- Red tail light cover of a mobile robot; it also carries the two lamp boards behind it.
- Datum: x rearward from the drive axle, y from the centreline, z from the floor.
- It lies on the outer face of a 3 mm black plastic band that curves round the tail. At z 236 that face passes x 274 at y 0, 268 at y ±95 and 240 at y ±184, and it leans in 2 degrees going up.
- The band shows between z 216 and 255. The cover above stands 5 mm proud of it.
- Lamp boards: 1.6 mm thick, lamp side at x 256, with holes for 2.9 mm tapping screws at y ±41 and ±95, z 236. Lamps at y ±54, ±68 and ±82.
- The band has 9 mm holes at each screw and lamp.
- Knocks from trolleys; visible from behind and obliquely from the sides.
- 300 a year.

One curved lens with screw bosses on its back calls for moulding. Red polycarbonate needs no paint and takes knocks that would crack acrylic.

The lens is a strip 368 mm long and 22 mm high, with 6 mm corners. Its ends run round the tail's corners, where the face has turned about 40 degrees, so it shows from the sides. It is 4 mm thick and so stays 1 mm below the face of the cover above. Over the 30 mm from that cover's edge down to the lens's lower edge the lean uses up this 1 mm, so an upright flat blow is met first by the cover below the band, which stands about 5 mm further out than the lens.

Four 6 mm bosses pass through the band's holes and end at the boards. Their screw holes run on to 0.3 mm short of the lens's back, 16.6 mm deep at y ±41 and 12 mm at y ±95. The screws are 8 mm long and reach only 6.4 mm into them, so no screw point shows. Holes of 9.5 mm would do for the screws, but would leave the bosses solid beyond, about 6.5 mm thick for up to 7 mm, with sink marks in the lens's visible face. The deep holes leave boss walls of up to 2.3 mm. A boss's wall should be no more than about 60% of the wall it stands on: behind a lens of 2.5 mm these would be 92% and still sink, and behind 4 mm they are 57%. Bosses and holes are drafted, and the whole lens pulls straight rearward, with the parting along the face that is bonded to the band.

CAD program (FreeCAD, mm):

```python
"""Tail lens."""

import math
import FreeCAD as App
import Part
from FreeCAD import Vector

SIDES = (-1, 1)  # left, right
PLAN = [(288, 0, 800), (262, 212, 110), (130, 235, 400), (-175, 235, 78), (-245, 70, 200)]  # half outline: x, y, radius
PLAN_Z = 150
PLAN_DRAFT = 2
WAIST_IN = 5
LENS_T = 4  # the bosses' walls, up to 2.3, stay under 60% of it and leave no sink marks
TAIL_LENS_Y, TAIL_LENS_Z, TAIL_LENS_H, TAIL_BOARD_X, TAIL_BOARD_Y = 184, 236, 22, 256, 62
LIGHT_SCREWS = [(-33, 0), (21, 0)]
HOLE_END = 0.3  # the screw holes stop this far short of the lens's back


def tan(degrees):
    return math.tan(math.radians(degrees))


def mirrored_y(half):
    return half + [(x, -y, r) for x, y, r in half[::-1] if y]


def plan(inset, z):
    """The base's outline at the height z, inset from the face of the cover above the band."""
    inset += (z - PLAN_Z) * tan(PLAN_DRAFT)
    corners = mirrored_y(PLAN)
    points, legs, edges = [Vector(x, y, z) for x, y, r in corners], [], []
    for k, (p, c) in enumerate(zip(points, corners)):
        a = (points[k - 1] - p).normalize()
        b = (points[(k + 1) % len(points)] - p).normalize()
        r, half = c[2], a.getAngle(b) / 2
        bisector = (a + b).normalize()
        centre = p + bisector * (r / math.sin(half))
        arc = (p + a * (r / math.tan(half)), centre - bisector * r, p + b * (r / math.tan(half)))
        # the inset arc keeps its centre and loses radius
        legs.append([q + (centre - q) * (inset / r) for q in arc])
    for (start, middle, end), (following, _, _) in zip(legs, legs[1:] + legs[:1]):
        edges.append(Part.Arc(start, middle, end).toShape())
        edges.append(Part.LineSegment(end, following).toShape())
    return Part.Wire(edges)


def lens_blank(proud):
    """All that lies behind a face which stands proud of the waist band."""
    return Part.makeLoft([plan(WAIST_IN - proud, z) for z in (200, 300)], True, True)


def rod(centre, d, length, taper):
    """A round bar along x, to add as a boss or to cut as a hole."""
    return Part.makeCone(d / 2, d / 2 - length * tan(taper), length, centre, Vector(1, 0, 0))


window = Part.makeBox(150, 2 * TAIL_LENS_Y, TAIL_LENS_H,
                      Vector(150, -TAIL_LENS_Y, TAIL_LENS_Z - TAIL_LENS_H / 2))
window = window.makeFillet(6, [e for e in window.Edges if abs(e.Length - 150) < 1e-6])
screws = [Vector(TAIL_BOARD_X, s * (TAIL_BOARD_Y - x), TAIL_LENS_Z - s * y)
          for s in SIDES for x, y in LIGHT_SCREWS]

part = lens_blank(LENS_T).common(window).cut(lens_blank(0))

boss_blank = lens_blank(1)
hole_blank = lens_blank(-HOLE_END)
for screw in screws:
    part = part.fuse(rod(screw, 6, 30, -1).common(boss_blank)).removeSplitter()
    part = part.cut(rod(screw, 2.4, 30, 0.7).common(hole_blank))

result = part.removeSplitter()
Part.show(result)
```
